Lower housing of a drone's quick-change battery; 8,000 a year plus spares. Datum: pack centre on the cradle floor, x forward, z up.

- Contents: 14 pouch cells, a stack of 86 × 209 × 115 mm with its carrier, 3.2 kg, glued in.
- Cradle: 98 × 234 mm inside at z = 63.5, narrowing by 1° per side to the floor.
- Lid: meets the case at z = 125.5, with 3.5 mm screws from above at (±36, ±121) and one from below at (-56, 0).
- Plug: 22 × 52 mm, faces down through the case at x = -73.
- Opening in the drone's cover: y = ±129 back to x = -53, then ±35 to x = -92.
- Around the pack: the frame's rim, at z = 115.5 from y = ±123 and x = -55 outward; the cradle's front wall, at x = 50.8 beside the flange.
- The pack is lifted and latched by its lid, and must hold at 3 g.
- Plastic must be V-0. Outdoors and wet, 0 to 45 °C.

The cells call for a V-0 plastic and the daily swaps for a tough one, so the case is moulded in PC-ABS V0 with 2.5 mm walls.

Its sides taper by 0.75°. That frees the deep core and also guides the pack into its cradle: the case is 98 × 234 mm at the lid but 96.4 × 232.4 mm at the cradle's mouth, which leaves 0.8 mm on each side. The bottom edges are rounded by 4 mm for the same reason.

At the top a 2.5 mm flange spreads to 99 × 254 mm, with a tongue behind that closes the plug's housing from below. The plug passes through a window with about 0.4 mm to spare all round. The lid's screw posts stand under the flange, outside the end walls, so they take no room from the cells.

At 3 g the cells and the case, 3.5 kg together, pull on the lid screws with 103 N. Even if two carry it all, that is 52 N each.

With the lid dry on the flange and the gap round the plug open, rain or spray would reach the cells and stay there. The seam and the gap round the plug are therefore closed with neutral-cure silicone as the lid goes on. The bead passes inside the lid screws, and a dab goes under the head of each screw from below. The lid's designer is asked to seal the lid's own openings too, such as the 0.1 mm gap round its button, because the case has no drain for what comes in there.

The closed pack breathes through a 12 mm hole in the rear wall at y = 0, z = 90, under a 20 mm stick-on breather membrane. Without it, a cooling pack would draw water in past any weak spot in the seals. The wall stands 6 mm clear of the frame there, so the membrane is not rubbed as the pack is lifted. The hole is drilled after moulding, which spares the mould a slide. Whether the hole also passes the gas of a failing cell is still to be settled with the cells' maker.

The part in build123d (millimetres):

```python
"""Battery case. Here z counts from the ground, so the cradle floor, the brief's z = 0, lies at 264.5."""

import math
from build123d import *

BATTERY_SIZE = (98, 234)
BATTERY_HEAD = 254
BATTERY_WALL = 2.5
BATTERY_BOTTOM = 264.5
BATTERY_SEAM = 390
BATTERY_SCREWS = [(x, y) for x in (-36, 36) for y in (-121, 121)]
PLUG_X = -73
PLUG_SIZE = (22, 52)
PLUG_TIE = (-56, 0)
BREATHER = (0, BATTERY_BOTTOM + 90)  # y and z, in the rear wall
BREATHER_D = 12
CUT = Mode.SUBTRACT


def sin(degrees):
    return math.sin(math.radians(degrees))


def cos(degrees):
    return math.cos(math.radians(degrees))


def tan(degrees):
    return math.tan(math.radians(degrees))


def rectangle(length, width, x=0, y=0):
    return [(x + a * length / 2, y + b * width / 2) for a, b in ((1, -1), (1, 1), (-1, 1), (-1, -1))]


def mirrored(half):
    """An outline, or a set of spots, from its left half."""
    return [*half, *[(p[0], -p[1], *p[2:]) for p in reversed(half)]]


def outline(corners, radius, z=0, inset=0):
    """A closed anticlockwise wire with round corners; a corner's third number is a radius of its own."""
    spots, runs = [Vector(c[0], c[1], z) for c in corners], []
    for k, spot in enumerate(spots):
        come, go = (spot - spots[k - 1]).normalized(), (spots[(k + 1) % len(spots)] - spot).normalized()
        turn = math.atan2(come.cross(go).Z, come.dot(go))
        inward = Vector(0, 0, 1).cross(come + go).normalized()
        spot += inward * (inset / math.cos(turn / 2))
        r = corners[k][2] if len(corners[k]) > 2 else radius
        r = r and max(r - inset * math.copysign(1, turn), 0.4)
        lead, bulge = r * math.tan(abs(turn) / 2), math.copysign(r / math.cos(turn / 2) - r, turn)
        runs.append([spot - come * lead, spot + inward * bulge, spot + go * lead] if r else [spot])
    edges = []
    for k, run in enumerate(runs):
        edges += [Edge.make_line(runs[k - 1][-1], run[0]), *([Edge.make_three_point_arc(*run)] if len(run) > 1 else [])]
    return Wire(edges)


def prism(corners, radius, z0, z1, draft=0, inset=0, edge=0, plane=Plane.XY, mode=Mode.ADD):
    """An outline drawn at z0 and extruded to z1, narrowing by the draft, with its far edge rounded."""
    solid = Solid.make_loft([outline(corners, radius, z0, inset), outline(corners, radius, z1, inset + abs(z1 - z0) * tan(draft))], ruled=True)
    if edge:
        solid = solid.fillet(edge, solid.edges().filter_by_position(Axis.Z, z1 - 0.001, z1 + 0.001))
    return add(plane * solid, mode=mode)


def pegs(spots, diameter, z0, z1, draft=0, plane=Plane.XY, mode=Mode.ADD):
    """Round bosses that have their diameter at z0 and narrow toward z1."""
    height, solids = abs(z1 - z0), []
    for x, y in spots:
        foot = Plane((x, y, z0), x_dir=(cos(37), sin(37), 0), z_dir=(0, 0, z1 - z0))
        solids.append(plane * (Solid.make_cone(diameter / 2, diameter / 2 - height * tan(draft), height, foot) if draft else Solid.make_cylinder(diameter / 2, height, foot)))
    return add(solids, mode=mode)


def holes(spots, diameter, z0, z1, draft=0, plane=Plane.XY):
    return pegs(spots, diameter, z0, z1, draft, plane, CUT)


PILOT, CLEAR = 2.8, 3.9  # holes for the 3.5 mm thread-forming screws
HEAD_PLAN = mirrored([((BATTERY_SIZE[0] + 1) / 2, BATTERY_HEAD / 2), (-(BATTERY_SIZE[0] + 1) / 2, BATTERY_HEAD / 2), (-(BATTERY_SIZE[0] + 1) / 2, 33, 4), (PLUG_X - 17, 33)])

plan = rectangle(*BATTERY_SIZE)
with BuildPart() as case:
    prism(plan, 10, BATTERY_SEAM, BATTERY_BOTTOM, 0.75, edge=4)
    prism(HEAD_PLAN, 8, BATTERY_SEAM, BATTERY_SEAM - BATTERY_WALL, 3)
    prism(rectangle(*PLUG_SIZE, PLUG_X), 4, BATTERY_SEAM, BATTERY_SEAM - BATTERY_WALL, 3, -0.5, mode=CUT)
    pegs(BATTERY_SCREWS, 8.8, BATTERY_SEAM, BATTERY_SEAM - 9.5, 1)
    prism(plan, 10, BATTERY_SEAM, BATTERY_BOTTOM + BATTERY_WALL, 0.75, BATTERY_WALL, 1.5, mode=CUT)
    holes(BATTERY_SCREWS, PILOT, BATTERY_SEAM, BATTERY_SEAM - 8, 0.5)
    holes([PLUG_TIE], CLEAR, BATTERY_SEAM, BATTERY_SEAM - BATTERY_WALL, -0.5)
    holes([BREATHER], BREATHER_D, -BATTERY_SIZE[0] / 2, 2 * BATTERY_WALL - BATTERY_SIZE[0] / 2, plane=Plane.YZ)  # drilled after moulding; a membrane covers it

result = case.part
```
